Design the back half of a toy kitten's head, which also houses its sound parts. From the seam's middle, 49.3 mm below its top, x forward and z up, the rim is 103 mm wide and 87 mm high and leans 8 degrees forward. The face has bosses for thread-forming screws of 2.6 by 8 mm that end at x 8 for y ±15.6, z 39.8, and at x 12 for y ±35, z -18.3. A speaker, 28 mm across and 5 mm deep, faces backward at z 14.5, held by a clamp with screws at y ±18.5. A microphone of 6 by 2.7 mm faces backward at z 35.4. An infrared dome of 4.2 mm with a 5.8 mm flange stands in the seam at the crown, its foot at z 46.2. Ears and a 1.6 mm neck plate, at z -19.2, are trapped between the shells; ears may be pulled with 90 N. The ears' axes pass y ±38, z 29.6 and rise 43 degrees outward; their roots are 35 by 25 mm, with flanges of 39 by 29 mm. The plate is 59 mm wide and reaches back to x -13.7, and a tongue in its middle, 13 mm wide, to x -26.2. Below it the head is open for the neck, inside a collar; the opening is 51 mm wide and reaches back to x -26.7. Indoors; 100,000 a year.

Sound has to get out and screws have to get in, both from behind, so the shell is moulded in ABS and drawn backward. Slots and screw wells then need no slides.

Four slots, 2 mm wide and 15 to 24 mm long, open about 150 mm² in front of the speaker. The speaker lies in a ring with a 28.3 mm recess, and two posts take the clamp's screws. The microphone has a 6.05 mm socket behind a 1.8 mm hole.

The screws sit in 5.4 mm wells with floors 1.8 mm thick. The tubes round the wells run on past the seam to meet the face's bosses, by about 2 mm at the top and 15 mm at the bottom. A lip 1.2 mm high locates the two shells. It is left out at the ears and the dome, which pass through the seam there. The wall is 2 mm thick, with ribs behind the ears and slotted ones for the neck plate. Their draft takes these ribs from about 1.4 mm at the seam to 1.7 mm at the back. That is up to 85% of the wall, so sink marks may show outside. These ribs must become 0.5 mm thinner all along: 0.9 mm at the seam and 1.2 mm at the back, about 60% of the wall.

CAD program (build123d, mm):

```python
"""Rear head shell."""

import math
from bisect import bisect
from functools import cache
from itertools import accumulate
from build123d import *

WALL = 2  # head and body
THIN_WALL = 1.6  # the neck plate
DRAFT, LEAST_DRAFT = 0.75, 0.55
LIP_HEIGHT = 1.2  # locates two shells on each other
LIP_PLAY = 0.1
SHELL_CLEAR = 2.9
SMALL_PILOT = 1.75
SMALL_BOSS = 4.6
WELL = 5.4  # the wells that the shell screws sit in
WELL_TUBE = 8
WELL_FLOOR = 1.8
RIB = 1.2
HEAD_AT = (43.2, 0, 60)  # the seam's middle, seen from the body's origin; NECK_X and NECK_Z are measured from there too
SEAM_LEAN = 8
FACE_ROWS = [
    (0, -51.6, 51.6, -37.7, 49.3, 0, 2, 2),
    (8, -51.3, 51.3, -37.5, 49, 0, 2, 2),
    (21.5, -50.3, 50.3, -36.6, 45.5, -5.5, 1.9, 2.25),
    (34.5, -42.2, 42.2, -35, 36, -11.5, 1.9, 2.2),
    (46.5, -30.6, 30.6, -32.5, 18.5, -14, 2, 2),
    (54.5, -19, 19, -22, -4, -14, 2, 2),
    (54.5, 0, 0, -14, -14, -14, 2, 2),
]
BACK_ROWS = [  # x runs backward
    (0, -51.6, 51.6, -37.7, 49.3, 0, 2, 2),
    (6, -51.3, 51.3, -37.4, 49.1, 0, 2, 2),
    (16.5, -46, 46, -31, 48, 6.5, 1.8, 2),
    (26.5, -39.8, 39.8, -21.5, 44, 9.5, 1.9, 2),
    (35.5, -27.5, 27.5, -8, 37, 12, 2, 2),
    (41.5, -10, 10, 7, 26, 16, 2, 2),
    (41.5, 0, 0, 16, 16, 16, 2, 2),
]
HEAD_SCREWS = [(15.6, 39.8, 8), (35, -18.3, 12)]  # y to each side, z, x where the two shells meet
SLOT_Z, SLOT_PITCH, SLOT_WIDTH, SLOT_LENGTHS = 14.5, 5.8, 2, (15, 24, 24, 15)
SPEAKER_X, SPEAKER_SCREW_Y = -31, 18.5
CLAMP_RISE = 3
MIC_Z, MIC_X, MIC_HOLE = 35.4, -25.2, 1.8
RECEIVER_D = 4.2
RECEIVER_FLANGE = 5.8
RECEIVER_FOOT = 46.2
THROAT_Z, THROAT_WIDTH, THROAT_REACH = -30, 51, {1: 28, -1: 22.5}  # the head's opening inside the collar
NECK_Z, NECK_X, NECK_WING, NECK_RIB_Y = 40, 40.5, (22, 59), 27.6
EAR_Y, EAR_Z, EAR_RISE, EAR_YAW = 38, 29.6, 43, 6
EAR_ROWS = [  # x runs out to the tip, z is forward
    (-7.5, -17.7, 17.6, -17.8, 7.3, 0.4, 2, 2.8),
    (3, -17.2, 16.2, -16.8, 6.7, -0.5, 2, 2.8),
    (14, -10.5, 10.5, -15, 2.6, -3.4, 2, 2.6),
    (22, -5.2, 3.4, -10.8, -2.8, -6.6, 2, 2.3),
    (22, -0.9, -0.9, -6.6, -6.6, -6.6, 2, 2.3),
]
EAR_FLANGE, EAR_FLANGE_RISE = (-20, 18.7, -20, 9), 12  # y0, y1, z0, z1 at the root; the head's wall caps it below that height
EAR_RIB_Y, EAR_PLAY = 7, 0.15  # the root stands on two ribs of each shell
SPEAKER_D = 28
SPEAKER_RIM_H = 0.6
MIC_D = 6
MIC_H = 2.7


def tan(angle):
    return math.tan(math.radians(angle))


def polar(radius, angle, centre=(0, 0)):
    return centre[0] + radius * math.cos(math.radians(angle)), centre[1] + radius * math.sin(math.radians(angle))


X, Y, Z = Vector(1, 0, 0), Vector(0, 1, 0), Vector(0, 0, 1)
FAR = 200


def through(rows, count=600):
    """Rows at fine steps along the cubic B-spline that has the given ones as its control points."""
    spans = len(rows) - 3
    knots, out = [0] * 3 + list(range(spans + 1)) + [spans] * 3, []
    for i in range(count + 1):
        t = spans * i / count
        k = min(int(t), spans - 1)
        near = list(rows[k:k + 4])
        for level in (1, 2, 3):
            for j in range(3, level - 1, -1):
                share = (t - knots[k + j]) / (knots[k + j + 4 - level] - knots[k + j])
                near[j] = [a + (b - a) * share for a, b in zip(near[j - 1], near[j])]
        out.append(near[3])
    return out


def inside(fine, wall):
    """The rows of the room that a wall of that thickness leaves."""
    xs, out = [r[0] for r in fine], []
    closed = [fine[i][2] - fine[i][1] < 1e-6 for i in (0, -1)]
    first, last = xs[0] + wall * closed[0], xs[-1] - wall * closed[1]
    for row in fine:
        x = first + (last - first) * (row[0] - xs[0]) / (xs[-1] - xs[0])
        near = [(r, math.sqrt(max(wall ** 2 - (r[0] - x) ** 2, 0))) for r in fine[bisect(xs, x - wall - 1e-9):bisect(xs, x + wall + 1e-9)]]
        y0, z0 = (max(r[i] + w for r, w in near) for i in (1, 3))
        y1, z1 = (min(r[i] - w for r, w in near) for i in (2, 4))
        here = fine[min(bisect(xs, x), len(fine) - 1)]
        out.append([x, y0, y1, z0, z1, min(max(here[5], z0 + (z1 - z0) / 8), z1 - (z1 - z0) / 8), *here[6:]])
    return out


def stations(rows, count, wall=0):
    """Rows at even steps along the outline; a closed end stops at a speck."""
    fine = inside(through(rows), wall) if wall else through(rows)
    fine = [r for r in fine if min(r[2] - r[1], r[4] - r[3]) > (2.4 if wall else 0.8)]
    run = [0, *accumulate(math.hypot(b[0] - a[0], math.dist(a[1:5], b[1:5]) / 2) for a, b in zip(fine, fine[1:]))]
    spots = [(min(bisect(run, s := run[-1] * k / (count - 1)), len(run) - 1), s) for k in range(count)]
    return [[a + (b - a) * (s - run[i - 1]) / (run[i] - run[i - 1]) for a, b in zip(fine[i - 1], fine[i])] for i, s in spots]


def form(rows, place, wall=0, count=24, around=36, reach=None, start=97):
    """A smooth solid through the rows, or with wall the room inside it. place gives each point its place; reach changes its distance from the section's middle."""
    sections = []
    for x, y0, y1, z0, z1, mid, below, above in stations(rows, count, wall):
        points = []
        for k in range(around):
            c, s = polar(1, angle := start + 360 * k / around)
            full = above if s > 0 else below
            size = (abs(c) ** full + abs(s) ** full) ** (-1 / full)
            y, z = size * c * (y1 - y0) / 2, size * s * (z1 - mid if s > 0 else mid - z0)
            grow = reach(x, y, z, angle) if reach else 1
            points.append(place(x, (y0 + y1) / 2 + y * grow, mid + z * grow))
        sections.append(Wire([Edge.make_spline(points, periodic=True, parameters=list(range(around + 1)))]))
    return Solid.make_loft(sections)


@cache
def head_form(way, wall=0):
    """The face (way 1) or the back of the head (-1); the room reaches past the seam."""
    rows = FACE_ROWS if way > 0 else BACK_ROWS
    rows = [(-LIP_HEIGHT - 0.5, *rows[0][1:]), *rows[1:]] if wall else rows
    return form(rows, lambda x, y, z: (way * x + z * tan(SEAM_LEAN), y, z), wall, count=28, start=277)


def grown(rows, by):
    return [r if r[1] == r[2] else (r[0], r[1] - by, r[2] + by, r[3] - by, r[4] + by, *r[5:]) for r in rows]


def peg(at, along, d, length, draft=0):
    """A round post or pin of diameter d at its start; it grows by the draft, or shrinks if that is negative."""
    plane = Plane(Vector(at), z_dir=Vector(along))
    return Solid.make_cone(d / 2, d / 2 + length * tan(draft), length, plane) if draft else Solid.make_cylinder(d / 2, length, plane)


def pilot(at, along, d, depth):
    """The hole for a thread-forming screw."""
    return peg(at, along, d, depth, -LEAST_DRAFT)


def block(at, along, across, size, length, draft=0, corner=0):
    """A post like peg's, but with four sides: size[0] lies across."""
    at, along, grow = Vector(at), Vector(along).normalized(), length * tan(max(draft, 0))
    with BuildPart() as part:
        with BuildSketch(Plane(at + along * length, across, -along) if grow else Plane(at, across, along)):
            wide = (size[0] + 2 * grow, size[1] + 2 * grow)
            RectangleRounded(*wide, corner + grow) if corner else Rectangle(*wide)
        extrude(amount=length, taper=abs(draft))
    return part.part.solid()


def beyond(plane):
    """All that lies on the side that the plane faces."""
    return Solid.make_box(2 * FAR, 2 * FAR, FAR, plane.shift_origin(plane.origin - (plane.x_dir + plane.y_dir) * FAR))


def lip(rim, inset, start, reach):
    """A prism on the outline of a shell's rim, set in from it."""
    wire, normal, middle, points = rim.outer_wire(), rim.normal_at(), rim.center(), []
    for k in range(96):
        at, across = wire.position_at(k / 96), wire.tangent_at(k / 96).cross(normal)
        points.append(at + across * math.copysign(inset, across.dot(middle - at)) + start)
    return Solid.extrude(Face(Wire([Edge.make_spline(points, periodic=True)])), reach - start)


def shell(outside, room):
    """A moulding: its outside form less the room that the core leaves."""
    with BuildPart() as part:
        add(outside)
        add(room, mode=Mode.SUBTRACT)
    return part.part


SEAM = Plane((0, 0, 0), Y, (1, 0, -tan(SEAM_LEAN)))
EAR = Plane((EAR_Z * tan(SEAM_LEAN), EAR_Y, EAR_Z), (0, *polar(1, EAR_RISE)), X).location * Rot(EAR_YAW, 0, 0)
HEAD_POSTS = [(x, side * y, z) for y, z, x in HEAD_SCREWS for side in (1, -1)]
RECEIVER_AT = Vector((RECEIVER_FOOT + 1) * tan(SEAM_LEAN), 0, RECEIVER_FOOT)
SPEAKER_POSTS = [(SPEAKER_X + SPEAKER_RIM_H + 0.5 + CLAMP_RISE, side * SPEAKER_SCREW_Y, SLOT_Z) for side in (1, -1)]


def paired(left):
    return [left, left.mirror(Plane.XZ)]


def ear_form(rows):
    return form(rows, Vector, count=18, around=32, start=200)


def head_rim():
    return head_form(1).faces().filter_by(GeomType.PLANE).sort_by(SortBy.AREA)[-1]


def head_room(way):
    # What both shells have inside: seats for ears, receiver and neck plate, and the throat
    start, ear_foot = -way * 8, EAR_ROWS[0][0]
    plate = Vector(NECK_X, 0, NECK_Z + THIN_WALL / 2) - Vector(HEAD_AT)
    with BuildPart() as room:
        add(head_form(way, WALL))
        ribs, reach = [], way * EAR_FLANGE[3 if way > 0 else 2] + EAR_PLAY + 2
        notch = EAR * block((ear_foot + EAR_FLANGE_RISE / 2, 0, -2 * way), Z * way, X, (EAR_FLANGE_RISE + 0.1 + 2 * reach * tan(0.5), 4 * EAR_RIB_Y), reach, -0.5)
        for across in (EAR_RIB_Y, -EAR_RIB_Y):
            at = (EAR * Pos(ear_foot + 3.5, across, 0)).position
            ribs += paired(block(at + X * start, X * way, (0, *polar(1, EAR_RISE)), (13, RIB), 50, 0.5) - notch)
        ribs += paired(block((start, NECK_RIB_Y, plate.Z - 8), X * way, Z, (22, RIB), 62, 0.5))
        ribs.append(block(RECEIVER_AT + Vector(start, 0, 2), X * way, Z, (8, RIB), 45, 0.5))
        add([rib & beyond(SEAM if way > 0 else SEAM.reverse()) for rib in ribs], mode=Mode.SUBTRACT)
        if way > 0:
            add(lip(head_rim(), (WALL - LIP_PLAY) / 2, -X, X * (LIP_HEIGHT + LIP_PLAY)))
        add(paired(EAR * ear_form(grown(EAR_ROWS, EAR_PLAY))))
        add(block(plate - X * way * 2, X * way, Z, (THIN_WALL + 0.28, 2 * NECK_RIB_Y + 3), NECK_WING[0] / 2 + 2.15, -0.5))
        add(peg(RECEIVER_AT - Z * 4, Z, RECEIVER_D + 0.1, 10))
        add(peg(RECEIVER_AT - Z * 0.05, Z, RECEIVER_FLANGE + 0.3, 1.1))
        with BuildSketch(Plane.XY.offset(THROAT_Z - 12)):
            with Locations((THROAT_Z * tan(SEAM_LEAN), 0)):
                Ellipse(THROAT_REACH[way], THROAT_WIDTH / 2)
        extrude(amount=22)
    return room.part


def head_wells():
    return [peg((x - WELL_FLOOR, y, z), -X, WELL, 45, DRAFT) + peg((x, y, z), -X, SHELL_CLEAR, 3) for x, y, z in HEAD_POSTS]


@cache
def head_back():
    tubes = [peg(at, -X, WELL_TUBE, 45, DRAFT) for at in HEAD_POSTS]
    with BuildPart() as outside:
        add(head_form(-1))
        gaps = [*paired(EAR * block((-10, 0, 0), X, Y, (41, 20), 20)), block(RECEIVER_AT - Z * 3, Z, Y, (RECEIVER_FLANGE + 2, 20), 10)]  # at the ears and the receiver
        add(lip(head_rim(), (WALL + LIP_PLAY) / 2, -X / 2, X * LIP_HEIGHT) - gaps)
        add([tube & beyond(SEAM) for tube in tubes])
        add(head_wells(), mode=Mode.SUBTRACT)
        for k, length in enumerate(SLOT_LENGTHS):
            add(block((SPEAKER_X - 2, 0, SLOT_Z + SLOT_PITCH * (1.5 - k)), -X, Y, (length, SLOT_WIDTH), 12, DRAFT, SLOT_WIDTH / 2 - 0.1), mode=Mode.SUBTRACT)
        add(peg((MIC_X, 0, MIC_Z), -X, MIC_HOLE, 10, DRAFT), mode=Mode.SUBTRACT)
    with BuildPart() as room:
        add(head_room(-1))
        add(tubes, mode=Mode.SUBTRACT)
        for x, y, z in HEAD_POSTS:
            add(block(Vector(z * tan(SEAM_LEAN) - 2, y, z) + Vector(0, y, z).normalized() * 7.5, -X, (0, y, z), (8, RIB), 30, 0.5), mode=Mode.SUBTRACT)
        add(peg((SPEAKER_X + 1, 0, SLOT_Z), -X, SPEAKER_D + 2.6, 12, DRAFT) - peg((SPEAKER_X, 0, SLOT_Z), X, SPEAKER_D + 0.3, 2)
            - peg((SPEAKER_X + 1, 0, SLOT_Z), -X, SPEAKER_D - 2.4, 14, -DRAFT), mode=Mode.SUBTRACT)
        for at in SPEAKER_POSTS:
            add(peg(at, -X, SMALL_BOSS, 12, DRAFT), mode=Mode.SUBTRACT)
            add(pilot(at, -X, SMALL_PILOT, 5.6))
        add(peg((MIC_X + MIC_H + 0.2, 0, MIC_Z), -X, MIC_D + 2.4, 10, DRAFT), mode=Mode.SUBTRACT)
        add(peg((MIC_X, 0, MIC_Z), X, MIC_D + 0.05, 4))
    return outside.part, room.part


result = shell(*head_back())
```
